An inductive sensor, 4 mm in diameter with 1.5 mm range, looks up into a gripper's jaw channel and must see a target that rides in the jaw and can be set to signal at any point of its 13 mm stroke. Distances are from the gripper's axis and base: the sensor's face is at z = 42.7, at radius 59.3; the closed jaw has its sole at z = 43.6 and a slot above it, 8.2 mm wide, from 41 to 63.7 mm with R2.2 corners and its roof at z = 54.8. An M6 × 1 spindle lies along the slot at z = 50.5 and moves the target when turned, and 1,800 are needed a year.

The sensor needs steel, and the spindle needs a nut that cannot turn. One small block does both: free-cutting 11SMnPb30, sawn from bright flat bar, stepped, then drilled and tapped M6 in a jig.

At 8 mm wide in the 8.2 mm slot, the walls stop it turning. It is 11 mm high and reaches from the jaw's sole to 0.2 mm under the roof. Its lower end is a flag 4 mm long, level with the sole, so it passes 0.9 mm over the sensor and cannot strike the channel's floor.

The body is only 5 mm long, to leave travel. Its corners meet the slot's radii when its middle is at 45.0 and 59.7 mm, which gives 14.6 mm of setting. To signal closed jaws the thread's middle sits at 58.8 mm, and for open jaws at 45.8, so both ends of the stroke are inside the range.

The part in CadQuery (millimetres):

```python
"""Switch cam. . A nut with a flag; its thread runs along x through the origin."""

import cadquery as cq

FLOOR_Z = 43.3
JAW_Z = FLOOR_Z + 0.3
SPINDLE_Z = 50.5
SPINDLE_D = 6
CAM_L, CAM_W, CAM_H, CAM_BOTTOM, FLAG_L, FLAG_H = 5, 8, 11, JAW_Z - SPINDLE_Z, 4, 2.5  # the flag lies level with the jaw's sole

CAM_TOP = CAM_BOTTOM + CAM_H

cam = (
    cq.Workplane("XZ")
    .polyline([
        (-CAM_L / 2, CAM_TOP),
        (CAM_L / 2, CAM_TOP),
        (CAM_L / 2, CAM_BOTTOM),
        (CAM_L / 2 - FLAG_L, CAM_BOTTOM),
        (CAM_L / 2 - FLAG_L, CAM_BOTTOM + FLAG_H),
        (-CAM_L / 2, CAM_BOTTOM + FLAG_H),
    ])
    .close()
    .extrude(CAM_W / 2, both=True)
    .faces(">X")
    .workplane(origin=(0, 0, 0))
    .hole(SPINDLE_D)
)

result = cam
```
